- This plate closes the right half of a machine bed's end, seen from the front.
- Datum: x from the machine's middle, z from the floor.
- Left neighbour: the other half of the face, butted at x = -125.
- Right neighbour: a wall at x = 2,100; leave 6 free for setting.
- Below: grout, 20 thick.
- Above: a cover strip whose underside is at z = 470, out to x = 1,585. Beyond that, nothing may stand above z = 220.
- Behind: the bed's side plate ends against it at x = 1,565 to 1,585; a cross tie lies 90 back, its top at z = 220. Girders stand on the tie, flush with its front: 150 wide, up to z = 470, with their middles at x = 0, 473.5, 982 and 1,484.5.
- It carries no table load, only a person on the cover strip, 1 kN.
- An arm must reach the space behind at several places.
- Coolant runs down it. 12 a year.

The neighbours give a stepped outline: 2,219 long, 450 high up to the bed's side, then 200 high out to 6 short of the wall. I cut it from 20 mm S235 plate. One person's weight asks for far less, but the thickness gives the side plate and cover strip a firm edge to weld to, and keeps a long plate with large holes flat.

For access there are four windows, 210 x 245 with corners of 45, at x = 50, 400, 1,100 and 1,450. Their upper edge is at z = 327, so a hand passes over the tie behind, beside the girders. The straight way there is 107 high; it is 148 wide at x = 1,100 and 103 at x = 400, but only 80 at x = 50 and 64 at x = 1,450, where the hand must go in on edge. A smaller opening, 150 x 145, sits at x = 775.

The first window starts at x = -55, which leaves 70 mm of whole plate beside the butt seam. Plasma is accurate enough, as every edge is welded or free. The edges are broken by 0.3 for paint and hands.

The part in build123d (millimetres):

```python
"""Right bed face, drawn lying down: x counts from the machine's middle, y is the height above the floor (the brief's z), and z runs through the plate from its back to its front."""

import math
from build123d import *

CHOCK = 6
EDGE_BREAK = 0.3
GROUT = 20
SKIN = 20
WALL_IN = 2100
TIE_H = 200
BED_HALF, BED_TOP, BED_SEAM = 1585, 470, -125
WINDOW, WINDOW_Z, WINDOW_X = (210, 245, 45), 205, (-1000, -650, 50, 400, 1100, 1450)
HATCH, HATCH_Z, HATCH_X = (150, 145, 20), 158, (-1325, -275, 775)
TIE_TOP = GROUT + TIE_H
LARGEST_DRILL = 25


def cut_outlines(plate):
    """The edges on both faces of a flat plate, without those of its drilled holes."""
    levels = plate.faces().filter_by(Plane.XY).group_by(Axis.Z)
    return [edge for face in levels[0] + levels[-1] for wire in face.wires() if wire.length > math.pi * (LARGEST_DRILL + 1) for edge in wire.edges()]


def break_edges(plate):
    chamfer(cut_outlines(plate), EDGE_BREAK)


wall = WALL_IN - CHOCK
edge = BED_HALF

with BuildPart() as plate:
    with BuildSketch():
        outline = [(BED_SEAM, GROUT), (wall, GROUT), (wall, TIE_TOP), (edge, TIE_TOP), (edge, BED_TOP), (BED_SEAM, BED_TOP)]
        Polygon(*(outline if wall > 0 else outline[::-1]), align=None)
        for size, z, places in ((WINDOW, WINDOW_Z, WINDOW_X), (HATCH, HATCH_Z, HATCH_X)):
            with Locations(*[(x, z) for x in places if (x > BED_SEAM) == (wall > 0)]):
                RectangleRounded(*size, mode=Mode.SUBTRACT)
    extrude(amount=SKIN)
    break_edges(plate)

result = plate.part
```
